The bridge hood of a benchtop robot is open at the rear. Close it with something that comes off quickly, because the X motor and its leads are behind it. Needed: 200 a year, for a dry room.

Measure from the centre of the hood's rear edge, seen from behind. The opening is 466.6 wide and 100.6 high before paint. The hood has 3.4 mm holes 21 ahead of the edge: at ±175 in the top wall and ±120 in the bottom wall. Two uprights come up through the bottom. Their inner faces are 207 from the centre, they stand 24 to 60 ahead of the edge, and they end 47.3 above centre. Cables rise just behind one of them. The motor's lowest side is 47.2 below centre, and its rear end is 6.7 ahead of the edge. The head's motor cover sweeps 3 mm above the top wall, across both of its holes. Nothing pulls on this piece.

A flat plate would need lugs in the hood to screw to. A shallow channel brings its own: two flanges slide inside the hood's top and bottom walls and carry clinch nuts, so four M3 screws free it from outside. Their button heads are 1.65 mm high and pass 1.35 mm under the motor cover; with the head pushed to the middle, a key reaches the upper two.

It is 1.21 mm steel, laser-cut, folded twice and powder-coated. The width is 465 mm. The height of 99.8 mm leaves 0.4 mm at top and bottom for two coats of paint and the error of the folds; the screws then draw the walls together.

Both flanges are 29 mm deep, which puts the nuts 21 mm from the back with 8 mm of sheet beyond them. The upper one runs the full width and passes 1.4 mm over the uprights. The lower one stops at ±200 mm, 7 mm short of the uprights, and leaves the cables their way up. Below the motor 1.5 mm remains, and behind it 5.5 mm.

The part in build123d (millimetres):

```python
"""Bridge back. A channel that closes the hood from behind.
Drawn lying on its back: the origin is the centre of the hood's rear edge, y runs up and z ahead into the hood."""

import math
from build123d import *

SHEET = 1.21  # this piece and the hood
BEND_R = 1.6  # inner radius in the painted steel
HOOD_PLAY = 0.4  # a side, between a hood and what is screwed into it: two coats of 0.07, and 0.25 for the fold
CLINCH_HOLE = {3: 4.2, 4: 5.4}  # for self-clinching nuts
POST_X = 219
POST_W = 30
POST_WALL = 1.5
UPRIGHT_W = 25.4
UPRIGHT_X = POST_X + POST_W / 2 - POST_WALL - UPRIGHT_W / 2
BRIDGE_H = 103
BRIDGE_D = 108
BRIDGE_FRONT = 118
BRIDGE_TOP_SCREW, BRIDGE_LOW_SCREW, BRIDGE_SCREW_Y = 175, 120, 205  # into the back cover
BACK_FLANGE, BACK_LOW_HALF = 29, 200
BEAM_HALF = UPRIGHT_X + UPRIGHT_W / 2


def facing(at, normal, x=None):
    """A place on a face, with z pointing out of it."""
    return Location(Plane(at, x_dir=x, z_dir=normal))


UP = (Align.CENTER, Align.CENTER, Align.MIN)
DOWN = (Align.CENTER, Align.CENTER, Align.MAX)
SIDES = (-1, 1)
BEAM_LOW = BRIDGE_H / 2 - SHEET


def rect(x0, x1, y0, y1, r=0, mode=Mode.ADD):
    with Locations(((x0 + x1) / 2, (y0 + y1) / 2)):
        if r:
            RectangleRounded(abs(x1 - x0), abs(y1 - y0), r, mode=mode)
        else:
            Rectangle(abs(x1 - x0), abs(y1 - y0), mode=mode)


def drilled(places, d, depth):
    with Locations(*places):
        Cylinder(d / 2, depth, align=DOWN, mode=Mode.SUBTRACT)


def setback(angle, t=SHEET, r=BEND_R):
    """From a folded corner's outer edge back to where its bend begins."""
    return (r + t) * math.tan(math.radians(angle / 2))


def edge(turn, distance):
    """An edge of a sheet's base face: x along it, y outward."""
    return Rot(0, 0, turn) * Pos(0, distance)


def flange(start, angle, rows, t=SHEET, r=BEND_R):
    """Folds a flange up from an edge. Each row is (from, to, reach); the first spans the bend. Gives the far edge."""
    pivot = Pos(0, 0, r + t)
    with BuildSketch(start * Rot(90, 0, 0)) as section:
        rect(rows[0][0], rows[0][1], 0, t)
    revolve(section.sketch.faces(), Axis((start * pivot).position, Plane(start).x_dir), angle)
    face = start * pivot * Rot(angle, 0, 0) * pivot.inverse()
    corners = [(b, y) for _, b, y in rows] + [(a, y) for a, _, y in reversed(rows)]
    with BuildSketch(face) as outline:
        Polygon(*dict.fromkeys(corners), align=None)
    extrude(outline.sketch, t)
    return face * Pos(0, rows[-1][2])


def even(*rows):
    """Rows of a symmetric flange, from half widths and reaches."""
    return [(-half, half, reach) for half, reach in rows]


square, nuts, high = setback(90), BRIDGE_FRONT + BRIDGE_D - BRIDGE_SCREW_Y, BEAM_LOW - HOOD_PLAY
with BuildPart() as back:
    Box(2 * BEAM_HALF, 2 * (high - square), SHEET, align=UP)
    for turn, way, half, along in ((0, 1, BEAM_HALF, BRIDGE_TOP_SCREW), (180, -1, BACK_LOW_HALF, BRIDGE_LOW_SCREW)):
        flange(edge(turn, high - square), 90, even((half, 0), (half, BACK_FLANGE - square)))
        drilled([facing((k * along, way * high, nuts), (0, way, 0)) for k in SIDES], CLINCH_HOLE[3], SHEET)

result = back.part
```
